To make the return springs of a valve actuator safe to handle, a tie runs through each coil and stops it from stretching beyond a set length, holding 67 N. Its datum is the top of a steel seat 0.6 mm thick with a 2.4 mm hole, to which it is fixed for good, with a space behind it 7.6 mm wide and 3.4 mm deep; at the other end it slides through a 3.8 mm hole in a plastic guide and must catch the guide's inner face, 21.5 mm from the datum, inside a hollow 6.6 mm wide. In service the guide moves up to 18.3 mm toward the seat, and a wall then stands 25 mm from the datum; the yearly need is 240,000.

A headed pin made by the hundred thousand is work for cold heading, so the tie is formed from C10C wire and zinc plated. The steel is soft enough to be riveted afterwards.

The shank is 3.5 mm, with 0.3 mm of play in the guide, and 21.5 mm long from shoulder to head. The head is 5.5 mm across and 0.9 mm thick. It bears on the plastic with 67 / 12.4 mm² = 5.4 MPa and clears the hollow's sides. Shank and head reach 22.4 mm, so 2.6 mm remain to the wall at full stroke.

At the seat the shank steps down to a 2.3 mm tail. The step sits on the seat, and the tail is riveted orbitally behind it into a rounded head 3.6 mm wide and 0.7 mm high. The tail is the thinnest section, at 67 / 4.15 = 16 MPa. A thread and nut would cost more and could work loose.

CAD program (build123d, mm):

```python
"""Spring tie."""

from build123d import *

sleeve_l, sleeve_floor = 23, 1.2
seat_t = 0.6
seat_l = 4
tie_d = 3.5
tie_head_d = 5.5
tie_head_h = 0.9
tie_tail_d = 2.3
tie_rivet_d = 3.6
tie_rivet_h = 0.7
cartridge_free = 47.3                                                 # as the tie holds it outside the actuator
tie_l = cartridge_free - sleeve_l + sleeve_floor - seat_l


def profile(points, plane=Plane.XZ):
    """A closed outline on a plane; a third number rounds that corner."""
    with BuildSketch(plane) as sketch:
        Polygon(*[p[:2] for p in points], align=None)
        for u, v, radius in (p for p in points if len(p) == 3):
            fillet(sketch.vertices().sort_by_distance((u, v, 0))[0], radius)
    return sketch.sketch


def tie_outline():
    """From the tail's shoulder at z = 0 to the head."""
    return [(tie_tail_d / 2, 0), (tie_d / 2, 0), (tie_d / 2, tie_l), (tie_head_d / 2, tie_l), (tie_head_d / 2, tie_l + tie_head_h), (0, tie_l + tie_head_h)]


with BuildPart() as tie:
    low = -seat_t - tie_rivet_h
    revolve(profile([(0, low), (tie_rivet_d / 2, low, tie_rivet_h / 2), (tie_rivet_d / 2, -seat_t), (tie_tail_d / 2, -seat_t), *tie_outline()]), Axis.Z)

result = tie.part
```
